A laboratory cabinet has a front and a rear frame. This member closes each frame at the bottom; the same piece serves both places.

Positions are from its left end and its front face.
- It fills the 1,130 mm between two steel corner posts, each 50 mm square, and lies level with their feet.
- Its top is the door opening's lower edge, 50 mm above the posts' feet.
- A cross member, 50 mm square, meets its inner side at 540 to 590 mm and brings 200 N.
- Under each end, a caster pad is welded flat to the frame and covers the last 40 mm. On the rear frame, a sheet back panel lies flat against the outer face.
- In front, a 50 mm square upright stands on it at 840 to 890 mm and brings up to 500 N.
- In front, a 7 kg door turns on an M5 x 6 shoulder screw, standing upright at 15 mm from the end and 18 mm from the face.
- Indoors, with occasional spills.
- 300 a year.

The neighbours are 50 mm steel members, so a 50 x 50 x 3 mm square tube in S235 meets them flush and welds to them all round. It is sawn square to 1,130 mm. The seams under the caster pads and behind the back panel are ground flush, so that both lie flat.

Strength is no issue. The upright's 500 N gives 500 x 0.865 x 0.265 / 1.13 = 101 N m, and the cross member adds 27 N m at that place. With a section modulus of 8,040 mm³, rounded corners counted, that makes 16 MPa.

The only feature is an M5 thread through the top wall, 15 mm from the end and 18 mm from the front. The 3 mm wall gives it nearly four turns, enough for a pivot loaded mainly downwards and sideways.

The rear piece has the same hole and doesn't use it. One drilled hole costs less than keeping two kinds of rail apart. But facing up, it would let a spill run into a tube that is welded shut at both ends and can't drain. So the rear piece is welded in upside down. Its hole, 15 mm from the end, then faces down onto the caster pad, which covers the last 40 mm, and needs no plug.

The part in FreeCAD (millimetres):

```python
"""Cabinet low rail, drawn where it stands in the front frame: left end at x = -495, front face at y = -430, underside at z = 105."""

import FreeCAD as App
import Part
from FreeCAD import Vector

CABINET_X, CABINET_Y, CABINET_Z = (-545, 685), (-430, 410), (105, 800)
POST = 50
TOP_RAIL = 80
TUBE_WALL = 3


def about(half, middle=0):
    return (middle - half, middle + half)


def prism(ys, zs, span, r):
    bar = Part.makeBox(span[1] - span[0], ys[1] - ys[0], zs[1] - zs[0], Vector(span[0], ys[0], zs[0]))
    if r > 0:
        bar = bar.makeFillet(r, [e for e in bar.Edges if e.BoundBox.XLength > 1])
    return bar


def tube(ys, zs, span, wall=TUBE_WALL, r=4):
    outside = prism(ys, zs, span, r)
    inside = prism((ys[0] + wall, ys[1] - wall), (zs[0] + wall, zs[1] - wall), span, max(r - wall, 0))
    return outside.cut(inside)


INNER_X, INNER_Y = (CABINET_X[0] + POST, CABINET_X[1] - POST), (CABINET_Y[0] + POST, CABINET_Y[1] - POST)
FRONT_POST_Y = (CABINET_Y[0], INNER_Y[0])
LOW_RAIL_Z, HIGH_RAIL_Z = (CABINET_Z[0], CABINET_Z[0] + POST), (CABINET_Z[1] - TOP_RAIL, CABINET_Z[1])
OPENING_Z = (LOW_RAIL_Z[1], HIGH_RAIL_Z[0])
PANEL_PIVOT = (INNER_X[0] + 15, CABINET_Y[0] + 18)


def make_cabinet_low_rail():
    # The rear one is welded in upside down, with its unused hole on a caster pad
    rail = tube(FRONT_POST_Y, LOW_RAIL_Z, INNER_X)
    bottom, top = about(5, OPENING_Z[0])
    hole = Part.makeCylinder(5 / 2, top - bottom, Vector(PANEL_PIVOT[0], PANEL_PIVOT[1], bottom))
    return rail.cut(hole)


result = make_cabinet_low_rail()
Part.show(result)
```
